Under a toy's tail, this door carries an 11.6 x 5.4 mm button cell on edge and may open only with a screwdriver; 500,000 are needed a year. In mm from the middle of the opening's front edge, x forward and z up, the cell's centre is at x -7.15, z 3.5, and it knocks down with 50 N in a fall; the chassis meets the door at z 0, 17.3 long and 10.95 wide, and its floor starts at x 0, top at z -0.3, below a window 7.1 wide that reaches z 1.1, with a switch at x 0.95. A bought screw, 7 long under a 2.7 x 0.6 head, with a 1.0 waist and 1.4 thread on its last 3, ends at x -14.5, z 4.3; backed out 3.1, it can slide 1 rearwards, and must stay in the door against 20 N, while the ground lies at z -5.4.

The cell's lowest point is 2.3 mm below the seam, so the door is a tray with its 1.1 mm floor just under that, 2 mm off the ground. It is injection moulded in ABS, with drafted sides that carry on those of the chassis. Round the screw, a solid tail would be up to about 2.7 mm thick, against 1.1 mm walls, and would sink and hold voids. So it is cored from above on both sides of the screw, 2.3 mm deep, which leaves a floor and walls of about 1.1 mm, and a round boss with as thick a wall about the thread's pocket. Only behind the screw, where the boss runs into the tail wall, is it still about 2 mm thick, so a slight sink may show there. Beside the recess for the screw's head, the boss joins the floor over 0.6 mm, which a 20 N pull shears at only about 3 MPa.

A tongue 6.8 mm wide and 1.1 mm thick reaches 0.8 mm over the chassis floor and stops short of the switch. Half the knock, 25 N, bends its corner at about 20 MPa. A sharp corner under the tongue would at least double that, to about the 40 MPa that ABS bears, so a fall could break the tongue and bare the cell. So this corner has a 0.25 mm radius. As the gaps there are only 0.1 mm, the chassis' designer is asked for a 0.25 mm bevel on the edge of the chassis floor, which would otherwise bear on the radius. The bevel moves the load out to 1.25 mm from the middle of the front wall, so the peak comes down to about 36 MPa; that is close to the limit, and a drop test must show that the tongue holds. The door can slide back about 1.0 mm before its front wall meets the cell, which frees the tongue.

At the rear, a 0.9 mm lip with a 1.15 mm hole lets the screw's waist run but holds its thread. A 1.7 mm pocket above takes the thread when it is backed out. A 20 N pull shears the lip at only 5 MPa but bears on it at about 40 MPa, so this needs a test. The head sits 0.1 mm below the surface, and the front edge is ramped at 20 degrees.

The part in CadQuery (millimetres):

```python
"""Door. The origin is on the ground under the toy's middle; the brief's datum is at (STEP_X, 0, SEAM), or (-3, 0, 5.4)."""

import math
import cadquery as cq

BELLY = 4  # underside of the chassis, above the ground
WALL = 1.1  # of chassis and door
DRAFT = 1
PLAY = 0.1
RIM_Z = 9.7
CELL_X = -10.15
POCKET_D = 11.9
TUB_L, TUB_W, TUB_R, CORNER_R = 40.8, 11.1, 1.5, 0.3
TAIL_CORNER, NOSE_CORNER = (5, 2.8), (1.8, 1.8)
SEAM, DOOR_Z, RAMP_L, RAMP_ANGLE = 5.4, 2, 2.4, 20
TONGUE_L, TONGUE_W, TONGUE_H, FRONT_WALL = 0.8, 6.8, 1.1, 1.4
TONGUE_R = 0.25  # in the corner under the tongue; the chassis floor's edge needs a bevel of this size to clear it
FLOOR = BELLY + WALL
CELL_WALL_X = CELL_X + POCKET_D / 2 + WALL / 2
STEP_X = CELL_WALL_X + WALL / 2 + PLAY  # the belly begins here
TONGUE_X = STEP_X - PLAY - FRONT_WALL
SCREW_X = -17.5
SCREW_HEAD_H = 0.6
THREAD_L = 3
RECESS_D = 3
LIP_D = 1.15
LIP_H = 0.9
CLEAR_D = 1.7
SEAT_Z = DOOR_Z + SCREW_HEAD_H + PLAY
PARTING = cq.Plane(origin=(0, 0, RIM_Z), xDir=(1, 0, 0), normal=(0, 0, -1))


def outline(inset):
    """The chassis seen from above."""
    x, y = TUB_L / 2, TUB_W / 2
    half = [(-x, y - TAIL_CORNER[1]), (TAIL_CORNER[0] - x, y), (x - NOSE_CORNER[0], y), (x, y - NOSE_CORNER[1])]
    points = [(u, -v) for u, v in half] + half[::-1]
    # in by the corner radius and out again rounds the corners
    return cq.Workplane(PARTING).polyline(points).close().offset2D(-TUB_R).offset2D(TUB_R - inset)


def tub(inset, bottom):
    """The drafted body that chassis and door share."""
    return outline(inset).extrude(RIM_Z - bottom, taper=DRAFT).faces("<Z").edges().fillet(CORNER_R)


def half_space(origin, normal, offset=0):
    """A block large enough to keep all that lies on the normal's side of a plane."""
    plane = cq.Plane(origin=origin, xDir=(0, 1, 0), normal=normal)
    return cq.Workplane(plane).workplane(offset=offset).rect(100, 100).extrude(100)


def tray(inset):
    """The door's body, with the ramp under its front edge."""
    below_seam = half_space((0, 0, SEAM), (0, 0, -1))
    front = half_space((STEP_X - PLAY, 0, SEAM), (-1, 0, math.tan(math.radians(DRAFT))), inset * FRONT_WALL / WALL)
    ramp = half_space((STEP_X - RAMP_L, 0, DOOR_Z), (-math.tan(math.radians(RAMP_ANGLE)), 0, 1), inset)
    return tub(inset, DOOR_Z + inset).intersect(below_seam).intersect(front).intersect(ramp)


# the boss stands clear of the side walls, so that the tail is cored on both sides of the screw
boss = (
    cq.Workplane("XY", origin=(SCREW_X, 0, DOOR_Z))
    .circle(CLEAR_D / 2 + WALL)
    .extrude(SEAM - DOOR_Z, taper=DRAFT)
    .intersect(tray(WALL / 2))
)

screw_hole = (
    cq.Workplane("XY", origin=(SCREW_X, 0, DOOR_Z))
    .circle(RECESS_D / 2)
    .extrude(SEAT_Z - DOOR_Z)
    .faces(">Z")
    .workplane()
    .circle(LIP_D / 2)
    .extrude(LIP_H)
    .faces(">Z")
    .workplane()
    .circle(CLEAR_D / 2)  # room for the thread to back into
    .extrude(THREAD_L)
)

# the tongue hooks over the chassis floor; its bevel clears the cell
root, tip, under = TONGUE_X, STEP_X + TONGUE_L, FLOOR + PLAY
top, lead_in = under + TONGUE_H, CORNER_R / 2
tongue = (
    cq.Workplane("XZ")
    .polyline([(root, under), (tip - lead_in, under), (tip, under + lead_in), (tip, top), (root + top - SEAM, top),
               (root, SEAM)])
    .close()
    .extrude(TONGUE_W / 2, both=True)
)

door = tray(0).cut(tray(WALL)).union(boss).cut(screw_hole).union(tongue)

# the corner under the tongue is in tension when the cell knocks the door down
tongue_corner = cq.NearestToPointSelector((STEP_X - PLAY, 0, under))
door = door.edges(tongue_corner).fillet(TONGUE_R)

result = door
```
